This housing of a watertight, 60 mm square servo motor (20,000 a year) holds a 55.05 mm stator from 7.5 to 36.65 mm behind its front face, with a 52.1 mm winding board behind it to 44.3, notched 3.2 mm wide in to radius 25.2 at 210, 270 and 330°, and a 22 x 7 bearing from 47.7 that takes 84 N sideways and 80 N axially. A 55.5 mm spigot enters the front; M3 screws at ±26.5, ±16 hold a flange there and a cover on the rear face, at 54.5, and 8.5 mm screw heads pass at ±24.75, ±24.75. The rear also takes a 45 mm encoder base (M2.5 on radius 18.5 at 90, 210, 330°; 2.5 mm dowel on 19.5 at 60°) and a bearing keeper (M2.5 on 14.6 at 30, 150, 270°), and on top, 29.2 above the axis and 43.2 back, a 21 x 34.6 socket on M4 studs at (-4, 11.5) and (4, -11.5), along and across, with an M3 earth screw at (-2.5, -11.5) and contacts that pass down to the winding within 8.4 x 14 mm.

The stator, bearing and encoder must share one axis, so I make a single cup, open at the front, with the bearing in its rear wall. At 20,000 a year it is die-cast in A380, then painted and bored.

Flutes 19.9 mm from the axis let the mounting screws pass, with about 0.45 mm beside their heads. The stator's bore is 55.0 mm. Heated by 130 K it grows by 0.16 mm, so the 55.05 mm stator drops in against a shoulder. The thinnest wall there is 1.7 mm, under the socket's seat.

Behind the shoulder the room stays as cast, with 1.3° of draft and three ribs that clock the winding and key its resin. The rear wall is 4.5 mm thick, with a 32 mm boss round the bearing. The seat is 6.8 mm deep, so the 7 mm ring stands proud and the keeper clamps it.

A 3 mm collar centres the encoder inside and the cover outside. The earth screw gets its own milled, bare seat.

The model, in CadQuery:

```python
"""Body, with z along the motor's axis, pointing rearwards, and y up.

A station (names that end in _AT or _END) is a distance behind the flange's mounting face, which lies FLANGE_T in front of the body's front face.
"""

from math import cos, pi, radians, sin, tan
import cadquery as cq

FRAME = 60
DRAFT = 0.5  # long walls and mouldings
CORE_DRAFT = 3  # the bearing boss and the keeper's lugs
LEAD = 0.3  # lead-in chamfers
TIE_X, TIE_Y = 26.5, 16  # the M3 screws of flange and cover
VARNISH = 0.01  # insulating and bonding coat between two laminations
FLANGE_T = 6
SPIGOT_D = 55.5
REAR_BEARING = (8, 22, 7, 12.5)  # 608, fixed
REAR_SEAT_D = REAR_BEARING[1] + 0.006
KEEPER_NIP = 0.2  # the rear bearing stands proud, by 0.08 at its least width, so that the keeper always bears on it
BODY_L = 54.5
FLUTE_FROM, FLUTE_R, CORNER_R = 19.9, 5.2, 1.8
BODY_END = FLANGE_T + BODY_L
MOUTH_L, MOUTH_LEAD = 6.5, 0.8
ROOM_D, ROOM_DRAFT = 53.2, 1.3  # the cast room behind the stator
WALL_T = 4.5  # rear wall
REAR_BOSS_D, REAR_LIP_D, REAR_LIP_T, KEEPER_BOSS_D = 32, 19, 1.5, 6
COLLAR_D, COLLAR_H = 49.6, 3  # centres the cover outside and the encoder inside
TIE_DEEP, KEEPER_DEEP = 7, 5.5
WALL_AT = BODY_END - WALL_T
CLIP_AT = BODY_END + KEEPER_NIP
REAR_BEARING_AT = CLIP_AT - REAR_BEARING[2]
KEY_ANGLES = (210, 270, 330)
KEY_W = 3
KEY_R = 25.3
KEY_SET_BACK = 0.6
SHEET, SHEETS = 0.35, 81  # stacked to height: a sheet more or less makes up for the strip's thickness
STATOR_D = 55
STACK_AT = 13.5
STACK_L = (SHEET + VARNISH) * SHEETS - VARNISH
STACK_END = STACK_AT + STACK_L
KEEPER_R = 14.6
KEEPER_ANGLES = (30, 150, 270)
BASE_D = 45
BASE_SCREW_R = 18.5
BASE_ANGLES = (90, 210, 330)
DOWEL_D = 2.5
DOWEL_FIT = 0.02
DOWEL_R = 19.5
DOWEL_ANGLE = 60
DOWEL_SUNK = 2.5
SOCKET_AT, SEAT_H = 49.2, 29.2
PLINTH_L = 21
PLINTH_W = 34.6
PLINTH_R = 4
BUSH_X = 4
BUSH_Y = 11.5
BUSHES = [(-BUSH_X, BUSH_Y), (BUSH_X, -BUSH_Y)]
WINDOW_L = 9
WINDOW_W = 16
WINDOW_R = 2
WINDOW_DEEP = 4.5
WAY_PITCH = (5, 4.7)
EARTH_SCREW = (-WAY_PITCH[0] / 2, -BUSH_Y)
EARTH_SEAT_W = 6.4
EARTH_SEAT_DEEP = 1.2


def polar(r, angle):
    return (r * cos(radians(angle)), r * sin(radians(angle)))


def around(r, angles):
    return [polar(r, a) for a in angles]


def slope(length, angle):
    return length * tan(radians(angle))


def half_section(*points):
    """A closed outline through (radius, z) points, to revolve about z."""
    return cq.Workplane("XZ").polyline(points).close()


TIES = [(x, y) for x in (-TIE_X, TIE_X) for y in (-TIE_Y, TIE_Y)]
DOWEL = polar(DOWEL_R, DOWEL_ANGLE)


def fluted_outline():
    """The section of the body at its front face."""
    h, f = FRAME / 2, FLUTE_FROM
    points = [(h, -f), (h, f), (f, f), (f, h), (-f, h), (-f, f),
              (-h, f), (-h, -f), (-f, -f), (-f, -h), (f, -h), (f, -f)]
    return (
        cq.Sketch()
        .polygon(points + points[:1])
        .vertices(cq.selectors.BoxSelector((-f - 1, -f - 1, -1), (f + 1, f + 1, 1)))
        .fillet(FLUTE_R)
        .reset()
        .vertices("<X or >X or <Y or >Y")
        .fillet(CORNER_R)
        .reset()
    )


def boss_outline(more):
    """The bearing boss with the keeper's lugs, larger by more all round."""
    return (
        cq.Sketch()
        .circle(REAR_BOSS_D / 2 + more)
        .push(around(KEEPER_R, KEEPER_ANGLES))
        .circle(KEEPER_BOSS_D / 2 + more)
        .reset()
        .clean()
    )


def body_room():
    """The cast room inside the body, with the bearing boss and the keeper's lugs on its floor, and the stator's keys on its wall."""
    floor, boss_top, shoulder = WALL_AT - FLANGE_T, REAR_BEARING_AT - REAR_LIP_T - FLANGE_T, STACK_END - FLANGE_T
    r = lambda z: ROOM_D / 2 - slope(z - shoulder, ROOM_DRAFT)
    room = half_section((0, -1), (r(-1), -1), (r(floor), floor), (0, floor)).revolve().edges(">Z").fillet(1)

    boss_h = floor - boss_top
    foot = boss_outline(slope(boss_h, CORE_DRAFT)).moved(cq.Location(cq.Vector(0, 0, boss_h)))
    boss = cq.Workplane("XY", origin=(0, 0, boss_top)).placeSketch(boss_outline(0), foot).loft()
    room = room.cut(boss).edges(">Z").filter(lambda e: e.Length() < pi * REAR_BOSS_D).fillet(0.8)

    key_l = floor - shoulder - KEY_SET_BACK
    key_end_w = KEY_W - 2 * slope(key_l, ROOM_DRAFT)
    key = (
        cq.Workplane("XY", origin=(KEY_R + KEY_W / 2, 0, floor - key_l))
        .rect(key_end_w, key_end_w)
        .workplane(offset=key_l)
        .rect(KEY_W, KEY_W)
        .loft()
    )
    for a in KEY_ANGLES:
        room = room.cut(key.rotate((0, 0, 0), (0, 0, 1), a))
    return room


BODY_TOP = cq.Plane(origin=(0, SEAT_H, SOCKET_AT - FLANGE_T), xDir=(0, 0, 1), normal=(0, 1, 0))  # the socket's seat


def make_body():
    """Its origin lies in its front face."""
    mouth, bore, seat = SPIGOT_D / 2, STATOR_D / 2, REAR_SEAT_D / 2
    shoulder, bearing, top = STACK_END - FLANGE_T, REAR_BEARING_AT - FLANGE_T, BODY_L + COLLAR_H
    body = cq.Workplane("XY").placeSketch(fluted_outline()).extrude(BODY_L, taper=DRAFT)
    collar = half_section((BASE_D / 2, BODY_L), (COLLAR_D / 2, BODY_L), (COLLAR_D / 2, top - LEAD), (COLLAR_D / 2 - LEAD, top),
                          (BASE_D / 2 + LEAD, top), (BASE_D / 2, top - LEAD)).revolve()
    body = body.union(collar).cut(body_room())
    # mouth for the flange's spigot, and the stator's bore
    body = body.cut(half_section((0, 0), (mouth + slope(MOUTH_LEAD, 30), 0), (mouth, MOUTH_LEAD), (mouth, MOUTH_L), (bore, MOUTH_L + 1), (bore, shoulder), (0, shoulder)).revolve())
    # rear bearing seat with its lip
    body = body.cut(half_section((0, shoulder), (REAR_LIP_D / 2, shoulder), (REAR_LIP_D / 2, bearing), (seat, bearing), (seat, BODY_L - LEAD), (seat + LEAD, BODY_L), (0, BODY_L)).revolve())
    # seat and window of the power socket, the earth lug's seat, and the threads for both
    plinth = (
        cq.Workplane(BODY_TOP)
        .center(PLINTH_R, 0)
        .rect(PLINTH_L + 2 * PLINTH_R + 0.4, PLINTH_W + 0.4)
        .extrude(1)
        .edges("|Y")
        .fillet(PLINTH_R + 0.2)
    )
    window = cq.Workplane(BODY_TOP).rect(WINDOW_L, WINDOW_W).extrude(-WINDOW_DEEP).edges("|Y").fillet(WINDOW_R)
    earth_seat = (
        cq.Workplane(BODY_TOP)
        .center(EARTH_SCREW[0], EARTH_SCREW[1] + EARTH_SEAT_W / 2)
        .slot2D(2 * EARTH_SEAT_W, EARTH_SEAT_W, 90)
        .extrude(-EARTH_SEAT_DEEP)
    )
    body = body.cut(plinth).cut(window).cut(earth_seat)
    body = body.cut(cq.Workplane(BODY_TOP).pushPoints(BUSHES).circle(2).extrude(-TIE_DEEP))
    body = body.cut(cq.Workplane(BODY_TOP).pushPoints([EARTH_SCREW]).circle(1.5).extrude(-TIE_DEEP))
    body = body.cut(cq.Workplane("XY").pushPoints(TIES).circle(1.5).extrude(TIE_DEEP))
    return (
        body.copyWorkplane(cq.Workplane("XY", origin=(0, 0, BODY_L)))
        .pushPoints(TIES)
        .hole(3, TIE_DEEP)
        .pushPoints(around(KEEPER_R, KEEPER_ANGLES))
        .hole(2.5, KEEPER_DEEP)
        .pushPoints(around(BASE_SCREW_R, BASE_ANGLES))
        .hole(2.5, WALL_T + 1)
        .pushPoints([DOWEL])
        .hole(DOWEL_D - DOWEL_FIT, DOWEL_SUNK)
    )


result = make_body()
```
